We need a clamp for the soft scraper lip of a floor robot. The lip's flat head lies on the robot's floor plate. It is 65.5 mm long, 4.4 mm wide and 1.5 mm thick, and should be squeezed by about 0.2 mm so that it can't lift when the blade meets a step. The blade hangs from the head's middle through a slot in the plate, 1.6 mm wide.

Take the plate's top and the middle of the head as datum. Two screw bosses stand 26 mm to each side and 6 mm behind the head's centre line. Their tops are 6.7 mm above the plate, and they take 2.3 mm tapping screws driven from above. The suction duct's wall is 3.3 mm ahead of the centre line. The blower's round case comes within 4.9 mm behind it, near the middle. Side walls are 66 mm apart.

Besides the squeeze, the load is a few newtons. Yearly number: 200,000.

The screws sit higher than the lip and behind it, so the part is a bridge with a rib hanging from it. ABS is stiff enough, and everything draws in one direction from a two-plate mould.

The plate is 60 x 5 x 1.5 mm and lies level with the boss tops. Two ears, 6.4 mm wide, run back to the screws and leave 1.9 mm of material round the 2.6 mm holes.

From the plate a rib, 1.5 mm thick, reaches down 5.4 mm. The lip's head begins 5.2 mm below the bosses, so tightening the screws presses it down by 0.2 mm. The ears then stop on the bosses, and the squeeze doesn't depend on the screwdriver. The rib's tip, 1.3 mm thick after draft, stands over the blade's slot, so the plate doesn't back the head right under it: the soft head is strained over the slot's edges, and the blade may sink by up to 0.2 mm. It still can't lift, as the rib stands right above the blade. But that isn't the squeeze asked for, so the part as drawn misses it. The rib must become 3 mm thick: its tip, then 2.8 mm, reaches 0.6 mm over the plate on each side of the slot and squeezes the head there. It still fits under the 5 mm plate, and a sink mark on top does no harm. The rib is 59.6 mm long and presses the head over nearly its whole length; it also stiffens the plate between the screws. The plate's edges stay 1.2 mm from the duct and 2 mm from the blower.

The part in FreeCAD (millimetres):

```python
"""Scraper bar, drawn where it sits in the robot: z is the height above the ground, +y is ahead.

The brief's datum, the plate's top under the middle of the head, is at (0, SCRAPER_Y, DECK) = (0, -6.5, 7.3).
"""

import math

import FreeCAD as App
import Part
from FreeCAD import Vector

WALL = 1.5
DRAFT = 1.0
CLEAR = 2.6
EAR = 6.4
FLOOR = 6
DECK = FLOOR + 1.3
SCRAPER_Y = -6.5
SCRAPER_W = 64
BAR_Z = 14
BAR_SCREWS = [(-26, -12.5), (26, -12.5)]


def oblong(w, h, y, z):
    x0, x1, y0, y1 = -w / 2, w / 2, y - h / 2, y + h / 2
    return Part.makePolygon([
        Vector(x0, y0, z), Vector(x1, y0, z), Vector(x1, y1, z), Vector(x0, y1, z), Vector(x0, y0, z),
    ])


def link(a, b, width):
    """A round-ended strip from a to b."""
    along = (b - a).normalize() * (width / 2)
    side = Vector(-along.y, along.x, 0)
    return Part.Face(Part.Wire([
        Part.Arc(a + side, a - along, a - side).toShape(),
        Part.LineSegment(a - side, b - side).toShape(),
        Part.Arc(b - side, b + along, b + side).toShape(),
        Part.LineSegment(b + side, a + side).toShape(),
    ]))


foot = BAR_Z
up = Vector(0, 0, WALL)

bar = Part.Face(oblong(SCRAPER_W - 4, 5, SCRAPER_Y - 0.4, foot)).extrude(up)
corners = [e for e in bar.Edges if e.BoundBox.ZLength > WALL / 2]
bar = bar.makeFillet(1, corners)

ears = [link(Vector(x, y, foot), Vector(x, SCRAPER_Y - 1.2, foot), EAR).extrude(up) for x, y in BAR_SCREWS]

# squeezes the scraper's head
tip = DECK + WALL - 0.2
inset = (foot - tip) * math.tan(math.radians(DRAFT))
rib = Part.makeLoft([
    oblong(SCRAPER_W - 4.4 - 2 * inset, WALL - 2 * inset, SCRAPER_Y, tip),
    oblong(SCRAPER_W - 4.4, WALL, SCRAPER_Y, foot),
], True, True)

part = bar.multiFuse(ears + [rib]).removeSplitter()
for x, y in BAR_SCREWS:
    part = part.cut(Part.makeCylinder(CLEAR / 2, WALL + 2, Vector(x, y, foot - 1)))

result = part
Part.show(result)
```
